- Joins a gearmotor to a worm housing in a robot's flipper drive, and holds the worm's end bearing in place.
- Datum: the worm's axis and the housing's face.
- The bearing, 37 mm across, stands 2 mm proud of that face. Shim washers, 26 × 37 and nominally 0.5 thick, lie on its outer ring and set the preload.
- The housing has M3 threads at ±18.5, ±18.5.
- The gearmotor's face lies 10 mm from the housing's. It is 42 mm across, with a 28 mm spigot 2 mm high and four M4 threads on a 35 mm circle, in line with the axes.
- A wall runs 23 mm from the axis on one side.
- The worm pushes the bearing outwards with up to 1.5 kN.
- Inside the hull, beside grease; 40 a year.

The flange has two centring jobs and one clamping job, so it is milled from a single piece of 6061. At 45 mm square it clears the wall by 0.5 mm.

A 37 mm recess, 2.5 mm deep, takes the proud 2 mm of bearing and the 0.5 mm shim. These fill it exactly, without squeeze; with a shim picked slightly thicker, tightening the flange preloads the worm's bearings. A 28 mm bore centres the gearmotor's spigot.

The gearmotor's screws lie right under the bearing's ring. Their heads are sunk in slots with 3 mm left below; they end at 7 mm, and the recess starts at 7.5 mm, so they never touch the shim. The slots open into the bore.

The corner screws lie 26.2 mm from the axis. Their 5.5 mm heads clear the 42 mm gearmotor, so the whole unit comes off with four screws. Each of them takes 1,500 / 4 = 375 N of thrust, besides the preload.

CAD program (CadQuery, mm):

```python
"""Motor flange. The worm's axis is z; z = 0 is the gearmotor's face, and the housing's face lies at z = 10."""

import cadquery as cq


def grid(x, y):
    return [(x, y), (-x, y), (-x, -y), (x, -y)]


WORM_BEARING = (20, 37, 9)
WORM_BEARING_Z = 4
WORM_SHIM = 0.5
FLANGE_W, FLANGE_T, FLANGE_Z, FLANGE_SCREWS, HEAD_PILOT = 45, 10, -4, grid(18.5, 18.5), 28
HEAD_SCREWS_R = 17.5

FLANGE_RECESS, HEAD_SEAT = FLANGE_T + FLANGE_Z - WORM_BEARING_Z + WORM_SHIM, 3


def make_motor_flange():
    return (
        cq.Workplane("XY")
        .box(FLANGE_W, FLANGE_W, FLANGE_T, centered=(True, True, False))
        .edges("|Z")
        .fillet(4)
        .faces(">Z")
        .workplane(origin=(0, 0, FLANGE_T))
        .cboreHole(HEAD_PILOT, WORM_BEARING[1], FLANGE_RECESS)
        # radial slots for the screw heads, open to the pilot hole
        .polarArray(0.75 * HEAD_SCREWS_R, 0, 360, 4)
        .slot2D(HEAD_SCREWS_R / 2 + 2 * 3.75, 2 * 3.75)
        .cutBlind(HEAD_SEAT - FLANGE_T)
        .polarArray(HEAD_SCREWS_R, 0, 360, 4)
        .hole(4.5)
        .pushPoints(FLANGE_SCREWS)
        .hole(3.4)
    )


result = make_motor_flange()
```
